Please design the cladding for the right-hand end of our indoor switchgear lineup. Four equal panels, one above the other, cover the end wall from the floor to 2337 mm, so each has 584.25 mm of height. The lineup is 1524 mm deep between door faces, and the panels must stay within that.

The wall behind is 4 mm steel. Measured from the front door face, it has slots 41 mm wide and 4 mm high at depths of 400 and 1124 mm. Their lower edges lie 0.5 mm above each joint line between panels. At the floor they become notches, open downward and 4.5 mm high. Half way up each panel the wall has M6 threads at depths of 250 and 1274 mm.

The panels hide the wall's bus openings and must leave no gap that a finger can enter (IP20). One person should be able to fit the screws without holding the panel's weight, except on the lowest. Quantity: 480 a year.

The slots in the wall can carry the weight, so each panel but the lowest stands on two tabs and its screws only keep it there. The tabs are 40 mm wide and reach 7 mm past the flange, through the 4 mm wall. The lowest panel's notches are open below, so that one hangs on its screws.

It is a 3 mm DC01 pan, laser-cut, folded and powder-coated. Four flanges, 22 mm deep overall, stiffen a face of 1504 × 583.25 mm, and the corners are relieved for folding. The height leaves 1 mm between panels, far too little for a finger. The front and rear edges stay 10 mm inside the door faces.

Two 8.4 mm holes take shoulder screws of 8 mm. With a shoulder as long as the pan is deep, the head holds the face without pressing it in.

A panel weighs about 22 kg (0.95 m² × 3 mm × 7.85), or 11 kg on each tab.

The model, in FreeCAD:

```python
"""End panel. x is the depth from the front door face, y runs from the panel's outer face to the wall, and z = 0 is half way up the panel."""

import FreeCAD as App
import Part
from FreeCAD import Vector

HEIGHT = 2337
DEPTH = 1524  # from door face to door face
PANEL_T = 3
END_D, END_Y, END_PANELS = 22, 10, 4
END_SCREW_Y, END_TAB_Y, END_TAB_W, END_TAB_L = (250, 1274), (400, 1124), 40, 7


def folded(corners, way, t, radius):
    """Sheet of thickness t with its back at y = 0, bent up along two edges."""
    sheet = Part.Face(Part.makePolygon(corners + corners[:1])).extrude(way)
    for y, r in ((0, radius + t), (t, radius)):
        bends = [e for e in sheet.Edges
                 if abs(e.Length - way.Length) < 1e-4 and abs(e.CenterOfMass.y - y) < 1e-4]
        sheet = sheet.makeFillet(r, bends)
    return sheet


def pan(x0, x1, z0, z1, depth):
    """A panel in the plane y = 0 with four flanges to the rear and relieved corners."""
    t, bend_radius = PANEL_T, PANEL_T
    relief = t + bend_radius

    def channel(a, b):
        return [(a, depth), (a, 0), (b, 0), (b, depth),
                (b - t, depth), (b - t, t), (a + t, t), (a + t, depth)]

    sides = folded([Vector(x, y, z0 + relief) for x, y in channel(x0, x1)],
                   Vector(0, 0, z1 - z0 - 2 * relief), t, bend_radius)
    ends = folded([Vector(x0 + relief, y, z) for z, y in channel(z0, z1)],
                  Vector(x1 - x0 - 2 * relief, 0, 0), t, bend_radius)
    return sides.fuse(ends).removeSplitter()


half = HEIGHT / END_PANELS / 2 - 0.5
panel = pan(END_Y, DEPTH - END_Y, -half, half, END_D)

tabs = []  # they go into the wall's slots, and carry every panel but the lowest
for y in END_TAB_Y:
    tab = Part.makeBox(END_TAB_W, 2 * END_TAB_L, PANEL_T,
                       Vector(y - END_TAB_W / 2, END_D - END_TAB_L, -half))
    tabs.append(tab.makeFillet(3, [e for e in tab.Edges if abs(e.Length - PANEL_T) < 1e-4]))
panel = panel.fuse(tabs).removeSplitter()

holes = [Part.makeCylinder(8.4 / 2, PANEL_T, Vector(y, 0, 0), Vector(0, 1, 0)) for y in END_SCREW_Y]
panel = panel.cut(holes)

result = panel
Part.show(result)
```
